- Lower half of a collar round the eye end of a toy microscope. With the upper half it keeps lens, eyepiece and tube together, and gives fingers a grip for focusing.
- Datum: the tube's end, heights positive towards the eye. The halves meet in a plane through the axis.
- Tube: 32 mm across, with a groove 30.2 mm across from -9.0 to -7.5 mm and a land 31.8 mm across above it. Above about -5.6 mm it narrows to an 18.8 mm neck.
- Eyepiece: a foot 21.8 mm across, up to 1.6 mm high at its neck, which is 18.6 mm across.
- Upper half: two 1.75 mm holes, 7.5 mm deep, square to the joint, 13.3 mm either side of the axis at -2.4 mm.
- Load: 10 N on the eyepiece, in any direction.
- Heads or points must not stand out where fingers grip.

The collar has to hook on to the tube at one end and over the eyepiece's foot at the other. This half is therefore a shell with a lip at each end, injection moulded in ABS.

- The lower lip, 1.2 mm wide at 15.2 mm radius, sits in the tube's groove. The upper one closes to 9.5 mm radius over the foot. A pull on the eyepiece passes from lip to lip, not through glue.
- Two 6.3 mm bosses stand beside the tube's neck, 0.75 mm clear of it. Each takes a 2.2 x 8 mm tapping screw from below. The head seats 2.5 mm from the joint, so 5.5 mm of screw enters the upper half, and it lies sunk in a well.
- The outside is 34.8 mm across. Rounded ribs at 90 degree steps rise 1 mm above it for grip: one at the bottom and a half rib at each side of the joint. There are none at 45 degrees to the joint: the screw wells would cut through them, and the stub left of each would have a 0.14 mm undercut on its side towards the joint, which catches in the mould.

The wells run square to the joint, so they draw in the same direction as the half shell.

CAD program (OpenSCAD, mm):

```openscad
/* Ring bottom. z runs along the tube's axis towards the eye, with the tube's end at z = 46.6; the joint is at x = 0 and this half lies at negative x. */

$fn = 180;
eps = 0.01;

FIT_DRAFT = 0.6;  // on tall bosses and on faces that slide
SIDES = [1, -1];
SMALL_CLEAR = 2.45;
SMALL_WELL = 4.7;
SMALL_BOSS = 4.8;
TUBE_R = 16;
TUBE_TOP = 46.6;
RING_R = 17.4;
RING_FOOT = 37.6;
RING_RIBS = 8;
RING_SCREW_Y = 13.3;
RING_SCREW_Z = 44.2;
NECK_R = 9.4;
ARC_STEPS = 20;

function unit(v) = v / norm(v);
function xy(c) = [c[0], c[1]];

// The points of an arc of radius r that rounds corner p between its neighbours.
function arc(before, p, after, r) =
    let (
        a = unit(before - p),
        b = unit(after - p),
        half = acos(a * b) / 2,
        centre = p + unit(a + b) * r / sin(half),
        first = p + a * r / tan(half) - centre,
        start = atan2(first[1], first[0]),
        sweep = (cross(-a, b) > 0 ? 1 : -1) * (180 - 2 * half)
    )
    [for (i = [0:ARC_STEPS])
        let (t = start + sweep * i / ARC_STEPS)
        centre + r * [cos(t), sin(t)]];

// A closed outline; a corner's third number is its radius.
module outline(corners) {
    n = len(corners);
    polygon([for (i = [0:n - 1])
        let (c = corners[i])
        each len(c) > 2
            ? arc(xy(corners[(i + n - 1) % n]), xy(c), xy(corners[(i + 1) % n]), c[2])
            : [c]]);
}

// A body of revolution from corners (radius, height).
module turned(profile) {
    rotate_extrude() outline(profile);
}

// A round boss or cored hole towards negative x, of diameter d at its start and wider at its end.
module post(start, end, at, d, slope = 0) {
    length = start - end;
    translate([start, at[0], at[1]])
        rotate([0, -90, 0])
            cylinder(h = length, r1 = d / 2, r2 = d / 2 + length * sin(slope));
}

// Keeps the half that lies at negative x.
module keep_half() {
    difference() {
        children();
        translate([0, -50, 0]) cube(100);
    }
}

RING_BORE_LINE = [
    [TUBE_R - 0.8, RING_FOOT + 0.15],
    [TUBE_R - 0.8, RING_FOOT + 1.35],
    [TUBE_R, RING_FOOT + 1.55],
    [TUBE_R, TUBE_TOP - 0.6],
    [11.2, TUBE_TOP + 1.5],
    [NECK_R + 0.1, TUBE_TOP + 1.7],
    [NECK_R + 0.1, TUBE_TOP + 3.8]
];

module ribs() {
    difference() {
        for (k = [0:2:RING_RIBS - 1])  // none at 45 degrees to the joint, where the wells would leave stubs that catch in the mould
            rotate([0, 0, 360 * k / RING_RIBS])
                translate([RING_R - 0.7, 0, 0])
                    turned([
                        [0, RING_FOOT + 2],
                        [1.7, RING_FOOT + 2.4, 1],
                        [1.7, TUBE_TOP - 0.4, 1],
                        [0, TUBE_TOP]
                    ]);
        translate([0, 0, 30]) cylinder(h = 30, r = TUBE_R + 0.5);
    }
}

module screw_bosses() {
    intersection() {
        for (s = SIDES)
            post(0, -14, [s * RING_SCREW_Y, RING_SCREW_Z], SMALL_BOSS + 1.5, FIT_DRAFT);
        translate([0, 0, RING_FOOT + 2])
            cylinder(h = TUBE_TOP - RING_FOOT - 1, r = RING_R - 0.4);
    }
}

difference() {
    union() {
        keep_half() {
            union() {
                turned(concat(RING_BORE_LINE, [
                    [RING_R, TUBE_TOP + 1, 1.5],
                    [RING_R, RING_FOOT + 0.4, 0.5]
                ]));
                ribs();
            }
        }
        screw_bosses();
    }
    for (s = SIDES) {
        at = [s * RING_SCREW_Y, RING_SCREW_Z];
        post(eps, -3, at, SMALL_CLEAR);
        post(-2.5, -20, at, SMALL_WELL - 0.3, FIT_DRAFT);
    }
}
```
